- Needed: 300 a year, to keep a video antenna upright at the tail of a small quadcopter.
- The antenna is a rod 2.9 across and 23.7 long. A 1.1 mm coaxial lead, already attached, leaves its foot toward the front.
- Two round spacers, 4 across, stand 18.8 apart on a flat deck. The antenna's axis is midway between them.
- A second deck closes the spacers' tops at 15 mm, but is open round the antenna. The holder goes on from above before that deck is fitted.
- A thin receiver antenna, 1.4 across, is tied across the rear of both spacers, 5.2 above the lower deck. Ties are 1.8 wide.
- No screws or glue: the antenna gets replaced after crashes.
- The craft may lie in a car at 60 °C.

Both spacers are already there, so the holder springs onto them. Its two sleeves have a bore of 3.9 on 4.0 spacers, 0.8 walls and a 0.8 slit that lets them open. They are 14.7 high, which leaves 0.3 under the upper deck and gives the receiver antenna's ties something to grip.

A bar 3 wide and 2.4 high joins the sleeves and carries the socket. The antenna stands in it 3.6 above the deck. A 1.6 mm slit down the front lets the coaxial lead be laid in sideways as the rod goes down. From 6.6 up, the front half of the socket is cut away. That leaves a cradle 3.2 high, into which one tie draws the rod; cutting the tie frees it.

PETG, because PLA would soften at 60 °C. It is printed upright on its flat foot, so the sleeves and socket come out round.

The model, in FreeCAD:

```python
"""Antenna holder. Two sleeves on the rear spacers, and between them a socket that ends in a cradle, into which a tie draws the video antenna"""

import FreeCAD as App
import Part
from FreeCAD import Vector

BUTTON_H = 1.2
BOTTOM_T = 4
DECK_GAP = 15
BELLY = BUTTON_H  # the craft stands on its screw heads
PAD = BELLY + BOTTOM_T
REAR_POST = (-46.5, 9.4)
DECK_SPACER_D = 4
HOLDER_WALL = 0.8
MAST_D = 2.9
MAST_Z = 8.8
BAR_H = 2.4
SOCKET_TOP = 15
GRIP, EYE_SLIT = 0.1, 0.8  # the sleeves are slit, and spring onto the spacers by so much across
EYE_D, EYE_H = DECK_SPACER_D - GRIP, DECK_GAP - 0.3
EYE_R, SOCKET_R = EYE_D / 2 + HOLDER_WALL, MAST_D / 2 + HOLDER_WALL
TIE_W = 1.8
MAST_TIE_Z = 13.6


def slit_sleeve():
    """Springs onto a deck spacer; its slit faces +x."""
    sleeve = Part.makeCylinder(EYE_R, EYE_H)
    sleeve = sleeve.cut(Part.makeCylinder(EYE_D / 2, EYE_H))
    return sleeve.cut(Part.makeBox(2 * EYE_R, EYE_SLIT, EYE_H, Vector(0, -EYE_SLIT / 2, 0)))


bar_l = 2 * REAR_POST[1] - EYE_D - HOLDER_WALL / 2  # ends within the walls of the sleeves
holder = Part.makeBox(3, bar_l, BAR_H, Vector(-1.5, -bar_l / 2, 0))
holder = holder.multiFuse([
    slit_sleeve().translated(Vector(0, REAR_POST[1], 0)),
    slit_sleeve().translated(Vector(0, -REAR_POST[1], 0)),
    Part.makeCylinder(SOCKET_R, SOCKET_TOP - PAD),
]).removeSplitter()
holder = holder.cut(Part.makeCylinder(MAST_D / 2, SOCKET_TOP, Vector(0, 0, MAST_Z - PAD)))
# the slit, through which the coaxial lead is laid in
holder = holder.cut(Part.makeBox(2 * SOCKET_R, 1.6, SOCKET_TOP, Vector(-0.8, -0.8, 0.8)))
# the cradle
holder = holder.cut(Part.makeBox(2 * SOCKET_R, 4 * SOCKET_R, SOCKET_TOP,
                                 Vector(0, -2 * SOCKET_R, MAST_TIE_Z - TIE_W - PAD)))

result = holder.removeSplitter()
Part.show(result)
```
